Three electric leads leave a vacuum ion source through its earthed steel back plate. Each needs an insulating guide there.

Heights are from the plate's underside, upward positive.
- Plate: 8 mm thick, hole 8.3 mm, with a recess 11.6 mm wide and 2 mm deep in the underside.
- A 1.5 mm steel sheet is then screwed against the underside. Its hole is 8.6 mm, on the same axis.
- Lead: up to 4 mm over its woven ceramic sleeve, which must not chafe.
- Up to 300 V to earth; no current in the guide itself.
- Plate at over 400 °C, in vacuum. No outgassing.
- The guide goes in from below and must stay put without glue.
- 450 a year.

Over 400 °C in vacuum rules out plastics, so the bush is alumina, pressed along its axis and fired, unglazed.

A flange 11 mm across and 1.9 mm thick lies in the 2 mm recess. The sheet closes over it and traps it with 0.1 mm play, so the brittle piece is held but never squeezed.

The 8 mm neck runs 6.5 mm up into the plate and 2 mm down, which brings it 0.5 mm out below the sheet. That keeps the lead off the sheet's cut edge. At the top the bush ends 1.5 mm below the plate's face, so the lead must leave it straight. The neck has 0.3 mm play across in the plate and 0.6 mm in the sheet, enough for 1% shrinkage scatter and for two holes that don't quite line up.

The 5.5 mm bore passes the 4 mm lead freely and leaves a 1.25 mm wall. Both mouths are chamfered 0.3 mm to spare the woven sleeve.

CAD program (OpenSCAD, mm):

```openscad
// Lead bush.

$fn = 96;

EDGE = 0.3;
PLAY = 0.1;
GAP = 2;
LEAD_FLANGE = 11;
LEAD_NECK = 8;
LEAD_BORE = 5.5;
LEAD_L = 6.5;

rotate_extrude()
    polygon([
        [LEAD_BORE / 2 + EDGE, -GAP],
        [LEAD_NECK / 2, -GAP],
        // flange, caught between back plate and steel sheet
        [LEAD_NECK / 2, 0],
        [LEAD_FLANGE / 2, 0],
        [LEAD_FLANGE / 2, GAP - PLAY],
        [LEAD_NECK / 2, GAP - PLAY],
        [LEAD_NECK / 2, LEAD_L],
        // bore, chamfered at both ends
        [LEAD_BORE / 2 + EDGE, LEAD_L],
        [LEAD_BORE / 2, LEAD_L - EDGE],
        [LEAD_BORE / 2, -GAP + EDGE]
    ]);
```
